In a steering gear, a pinion tries to push its rack away, and this piece presses the rack back into mesh. Measure from the rack's axis, away from the pinion.

The rack's back is round, 19.96 mm in diameter, and slides past at up to 42 mm/s. The piece moves in a 22 mm bore square to the rack. A flat cover closes the bore at 30 mm. Between cover and piece sits a coil spring, 12 mm outside and 12.3 mm long when fitted, giving about 90 N. An M6 set screw comes through the cover inside the spring, and its end is the back stop.

With the motor at its peak the teeth push back with 280 N. The gear is packed with grease and must not rattle. 100 a year.

The spring alone can't hold 280 N, so the piece needs two things at its back: a seat for the spring and a solid floor for the set screw. One pocket, 13 mm wide and 12 deep, gives both. Behind it 7.7 mm of solid material remain to the saddle.

Acetal slides on steel with little grease, damps rattle and spares the rack. The saddle is cut to 20 mm diameter, hardly larger than the rack, and starts 5 mm from its axis, so it wraps 120 degrees of the back. Its projected area is about 335 mm², and 280 N give 0.8 MPa.

The body is turned to 21.9 mm, 0.1 under its bore, so that it slides without tilting. It ends at 29.7 mm, 0.3 short of the cover. A ball mill cuts the saddle in two passes. The saddle also keeps the piece from turning.

The part in FreeCAD (millimetres):

```python
"""Yoke."""

import FreeCAD as App
import Part
from FreeCAD import Vector

YOKE_D = 22
YOKE_L, YOKE_SADDLE, YOKE_POCKET_D, YOKE_POCKET = 29.7, 5, 13, 12  # back end and saddle's start, from the rack's axis; the pocket's diameter and depth
RACK_BUSH = (20, 23, 20)


def bore(shape, places, d, low, high):
    tools = [Part.makeCylinder(d / 2, high - low, Vector(x, y, low)) for x, y in places]
    return shape.cut(tools)


yoke = Part.makeCylinder(YOKE_D / 2 - 0.05, YOKE_L - YOKE_SADDLE, Vector(0, 0, YOKE_SADDLE))
back_edge = [e for e in yoke.Edges if e.CenterOfMass.z > YOKE_L - 0.01]
yoke = yoke.makeChamfer(0.5, back_edge)
yoke = bore(yoke, [(0, 0)], YOKE_POCKET_D, YOKE_L - YOKE_POCKET, YOKE_L)
yoke = yoke.cut(Part.makeCylinder(RACK_BUSH[0] / 2, 2 * YOKE_D, Vector(-YOKE_D, 0, 0), Vector(1, 0, 0)))

result = yoke.removeSplitter()
Part.show(result)
```
